- Seals the joint between two metal half-shells of an electronics pod on a spraying and seeding aircraft.
- Datum: joint plane, x along the arm tube, y across.
- The shells' rims are 2 mm wide. Their outer outline is 124 × 112, R 30, centred at x = −2.
- Shut, the shells stand 1.2 mm apart.
- A 42 mm tube lies in the joint and ends at x = −42. From x = −100 to −64 the shells form a sleeve round it, 48.4 mm outside.
- The tube itself is bedded in sealant.
- M4 screws cross the joint at (−48, ±30) and (44, ±27), through bosses inside the rim. Two more close the sleeve at (−90, ±30), through ears outside it.
- The middle must stay open for motor leads.
- Rain, hose rinse and fertiliser; opened for repairs.
- 120,000 a year.

Because the joint is flat, a sheet gasket will do, and it can be cut with a steel-rule die. EPDM stands up to water, sun and fertiliser. At 1.5 mm thick it is squeezed by 20% in the 1.2 mm gap.

The tube interrupts the joint, so the gasket is an open loop. Its two ends run along the tube to x = −100 as strips 3.2 mm wide, and the sealant takes over against the tube. This keeps it in one piece, with no butt joint in the rim.

Round the pod the band is 4 mm wide, twice the metal rim, so a small shift in assembly doesn't open a leak. It widens at the four screws to surround each 4.2 mm hole. The inside corners next to the screws are rounded.

The model, in CadQuery:

```python
"""Pod gasket. Runs round the pod, and ends against the tube, which is bedded in sealant.
Drawn free, with its underside at z = 0; the joint plane runs through the middle of its thickness."""

import cadquery as cq

SEAL_T = 1.5
TUBE_D = 42
TUBE_SHORT = 42
SOCKET_D = 48.4
POD_L = 124
POD_W = 112
POD_R = 30
POD_X = -2
SLEEVE_END = -100
POD_SCREWS = [(-48, -30), (-48, 30), (44, -27), (44, 27)]

# One side of the window, as corners (x, y, radius)
GASKET_WINDOW = [
    (SLEEVE_END, -TUBE_D / 2, 0),
    (-TUBE_SHORT, -TUBE_D / 2, 0),
    (-TUBE_SHORT, -48, 4),
    (-30, -52, 10),
    (38, -52, 6),
    (38, -21, 3),
    (56, -21, 3),
]

window_side = [(x, y) for x, y, r in GASKET_WINDOW]
window = (
    cq.Workplane("XY")
    .polyline(window_side + [(x, -y) for x, y in reversed(window_side)])
    .close()
    .extrude(SEAL_T)
)
for x, y, r in GASKET_WINDOW:
    if r:
        for corner_y in (y, -y):
            corner = cq.selectors.NearestToPointSelector((x, corner_y, SEAL_T / 2))
            window = window.edges("|Z").edges(corner).fillet(r)

sleeve = (
    cq.Workplane("XY", origin=(SLEEVE_END, 0, 0))
    .box(-TUBE_SHORT - SLEEVE_END, SOCKET_D, SEAL_T, centered=(False, True, False))
)

gasket = (
    cq.Workplane("XY", origin=(POD_X, 0, 0))
    .box(POD_L, POD_W, SEAL_T, centered=(True, True, False))
    .edges("|Z")
    .fillet(POD_R)
    .union(sleeve)
    .cut(window)
)

screw_holes = cq.Workplane("XY").pushPoints(POD_SCREWS).circle(2.1).extrude(SEAL_T)

result = gasket.cut(screw_holes)
```
